Under the deck plate of a delivery robot lies a frame that carries a shelf rack. You design its front and rear members.

Measure from the deck's centre, x across and y along, and from the plate's underside. The member's middle line is at y = ±235 mm. Four lengthwise aluminium tubes, 30 mm wide and 20 mm high, end against its inner face at y = ±220 mm, at x = ±130 and ±235 mm. The inner pair rests on the robot's columns. The deck plate lies flat on top of everything.

Four M6 screws for the rack come from above at x = ±177 and ±197 mm, and nobody can reach them from below. A rack post at x = ±235 mm can press or pull with 250 N. A skirt surrounds the frame, with inside faces at 263 mm and inside corners of 43 mm radius; please keep at least 5 mm from those corners. We need 600 a year.

The inner lengthwise tubes support this member at x = 130 mm, so a rack post loads it 105 mm further out. A 30 × 20 × 2 mm tube has a section modulus of about 1,110 mm³, and 250 × 105 / 1,110 = 24 MPa. That is low enough for 6063-T6 softened by welding, and the tube lines up with its neighbours in height.

It is 500 mm long on its inner side, to close the outer tubes' ends. Cut square, its outer corners would come within 0.6 mm of the skirt's rounded corners. A saw cut at 22.5° on each end shortens the outer side to 475 mm and opens that gap to about 8 mm.

The screws need threads in a 2 mm wall that nobody can reach behind, so the top has four 9 mm holes for M6 rivet nuts. They are countersunk to 12 mm, so that the nuts lie flush and the deck plate stays flat.

CAD program (OpenSCAD, mm):

```openscad
// Cross beam, its middle line on y = 0 and its outer side toward -y; the deck plate's underside is at z = 20.

$fn = 96;
eps = 0.01;

BEAM_H = 20;
BEAM_MITRE = 22.5;
RIVET_NUT_HOLE = 9;
RIVET_NUT_HEAD = 12;
RACK = 500;
TUBE = 30;
WALL = 2;
TUBE_R = 2;
RAIL_L = RACK - 2 * TUBE;
GUSSET_HOLES = [23, 43];

module tube_section(w, h) {
    difference() {
        offset(r = TUBE_R) offset(delta = -TUBE_R) square([w, h], center = true);
        square([w - 2 * WALL, h - 2 * WALL], center = true);
    }
}

// Subframe tube along x, its underside on z = 0.
module beam(length) {
    translate([0, 0, BEAM_H / 2])
        rotate([90, 0, 90])
            linear_extrude(length, center = true)
                tube_section(TUBE, BEAM_H);
}

FOOT_HOLES = [for (s = [-1, 1], h = GUSSET_HOLES) [s * (RAIL_L / 2 - h), 0, BEAM_H]];

// 90 degree countersunk hole, down from z = 0.
module countersunk_hole(r, head_r, depth) {
    rotate_extrude()
        polygon([
            [0, -depth], [r, -depth], [r, r - head_r],
            [head_r + eps, eps], [0, eps]
        ]);
}

// Countersunk holes in the top wall of the tube that is open.
module rivet_nut_seats() {
    for (p = FOOT_HOLES)
        translate(p)
            countersunk_hole(RIVET_NUT_HOLE / 2, RIVET_NUT_HEAD / 2, 2 * WALL);
}

// Half the beam's length at y, between the mitred ends.
function half_length(y) = RACK / 2 - (TUBE / 2 - y) * tan(BEAM_MITRE);

module mitred_outline() {
    y = TUBE / 2 + eps;
    polygon([
        [-half_length(-y), -y], [half_length(-y), -y],
        [half_length(y), y], [-half_length(y), y]
    ]);
}

difference() {
    intersection() {
        beam(RACK + 2 * eps);
        translate([0, 0, -eps])
            linear_extrude(BEAM_H + 2 * eps)
                mitred_outline();
    }
    rivet_nut_seats();
}
```
